A small drone stands on two hollow front legs, each with a 2.4 GHz antenna inside. One piece is to close the leg's open side and be its foot.

Datum: the motor's axis above the leg, at the arm's mid-height; x outward, z up, in mm.

- Leg: inner face at x = 7.3 (z = 0) to 7.8 (z = -27), outer face near x = 11.7, 8.6 wide at its lower end, z = -24.4.
- Channel: 5.8 wide at its top, open inward and downward, floor at x = 10.45 there. It starts under the motor pad, at z = -2.2. Its walls lean 0.5 degrees, so at the leg's lower end it is 6.2 wide and its floor is at x = 10.64.
- The antenna lies on the floor. Its 0.6 lead leaves at z = -9 and passes x = 7.3 at z = -5 and x = 6.5 at z = -1, so it runs outside the leg's inner face.
- The ground is at z = -27; a hard landing puts 10 N up into the foot.
- It must not screen the antenna.
- Needed: 100,000 a year.

Metal is out beside an antenna. PA6-GF30 passes the signal, stands wear on the ground and moulds cheaply at 100,000 a year. The piece is bonded in, so it needs no clips.

A plate 1 mm thick and 5.64 mm wide fits the channel and lies flush with the leg's inner face. It has 0.08 mm a side at the top and 0.27 mm at the leg's lower end, so the adhesive must be one that fills such a gap. At its lower end it widens into a foot with the leg's own outline, which tapers to z = -27 so that no sharp edge meets the ground.

The foot butts against the leg's end, so a landing goes into the leg and not into the bond: 10 N over roughly 15 mm² is 0.7 MPa.

The lead needs room outside the inner face. There the plate bulges inward to x = 5.5, from z = -15.5 up to the motor pad. The bulge is hollow, 2.5 mm wide at the channel and 2.4 mm at the hollow's floor, open to the channel and at the top where the lead goes on. Its sides lean 3 degrees outside and 2 inside for the mould.

The model, in CadQuery:

```python
"""Leg cover."""

import cadquery as cq

PAD_UNDER = -2.2
LEG_LENGTH = 27
LEG_FOOT = 2.6
LEG_TOP, LEG_END = (7.3, 12.1, 4.6), (7.8, 11.7, 4.25)  # inner face, outer face, half width
LEG_CHANNEL, LEG_BULGE = (10.45, 2.9), (5.5, -15.5)  # floor and half width; face and lower end


def leg_size(z):
    """Inner face, outer face and half width of the leg at that height."""
    return [a + (b - a) * -min(z, 0) / LEG_LENGTH for a, b in zip(LEG_TOP, LEG_END)]


def leg_ring(z, inset=0.0):
    x0, x1, half = leg_size(z)
    ring = cq.Sketch().rect(x1 - x0 - 2 * inset, 2 * (half - inset)).vertices().fillet(1.5 - inset * 0.8)
    return ring.moved(cq.Location(((x0 + x1) / 2, 0, z)))


heel, (face, low), half = LEG_FOOT - LEG_LENGTH, LEG_BULGE, LEG_CHANNEL[1] - 0.08
top = PAD_UNDER - 0.05
inner = [(leg_size(z)[0], z) for z in (top, heel - 0.5)]

plate = (
    cq.Workplane("XZ")
    .polyline(inner + [(x + 1, z) for x, z in reversed(inner)])
    .close()
    .extrude(half, both=True)
)

foot = (
    cq.Workplane("XY")
    .placeSketch(*(
        leg_ring(z, inset)
        for z, inset in ((heel - 0.05, 0), (heel - 1.3, 0.1), (heel - 2.1, 0.45), (-LEG_LENGTH, 1.1))
    ))
    .loft(ruled=True)
)

start = inner[0][0] + 0.6
bulge = (
    cq.Workplane("ZY", origin=(start, 0, (low + top) / 2))
    .placeSketch(cq.Sketch().rect(top - low, 4.6).vertices().fillet(0.5))
    .extrude(start - face, taper=3)
)

# room for the antenna's lead
back = inner[0][0] + 2
room = (
    cq.Workplane("ZY", origin=(back, 0, (low + 1) / 2))
    .rect(-(low + 1), 2.6)
    .extrude(back - (face + 0.9), taper=2)
)

result = plate.union(foot).union(bulge).cut(room)
```
